Inside a wheelchair's seat cushion there has to be something firm for the fixing screws to bite into and for the foam to rest on. That is this part. The user weighs up to 79 kg.

Datum: midway between the two front screws. Screws come from below at 120 mm left and right of the centre line, one pair at the datum and one 250 mm behind it. They are 4.8 mm tapping screws, 16 mm long, and pass first through a 3 mm steel pan and 1 mm of cover fabric. The pan has two openings of 95 x 115 mm, which the part must bridge. The cushion's underside is 404 mm wide and reaches 62 mm ahead of the datum and 292 mm behind it; its edges should stay soft. Damp can get through the cover. One a chair, 150 a year.

Tapping screws need depth: after pan and cover, 12 mm of their length is left. So the board is 12 mm plywood, which uses all of the thread and doesn't let a point through into the foam. It also bridges the pan's openings easily, since they are only 95 x 115 and the pan carries it all round.

The board is 300 x 300, from 25 ahead of the front screws to 275 behind them. That puts every screw at least 25 from an edge, where plywood won't split, and leaves about 50 of foam alone at each side, so the user never sits on a hard rim. Corners have a 20 radius to spare the foam and the cover.

The four 3.3 pilot holes go right through. It is cut by laser and varnished against the damp.

CAD program (FreeCAD, mm):

```python
"""Seat board."""

import FreeCAD as App
import Part
from FreeCAD import Vector

SEAT_SCREWS = [(x, y) for x in (-250, 0) for y in (-120, 120)]
BOARD_T = 12
SEAT_BOARD = (300, 300, 125)


def drill(shape, d, *spots):
    """Holes through all, square to the XY plane."""
    holes = [Part.makeCylinder(d / 2, 2000, Vector(x, y, -1000)) for x, y in spots]
    return shape.cut(holes)


size = SEAT_BOARD
screws = [(y, -x) for x, y in SEAT_SCREWS]

board = Part.makeBox(size[0], size[1], BOARD_T,
                     Vector(-size[0] / 2, size[2] - size[1] / 2, 0))
corners = [e for e in board.Edges if e.BoundBox.ZLength > BOARD_T / 2]
board = board.makeFillet(20, corners)
board = drill(board, 3.3, *screws)

result = board
Part.show(result)
```
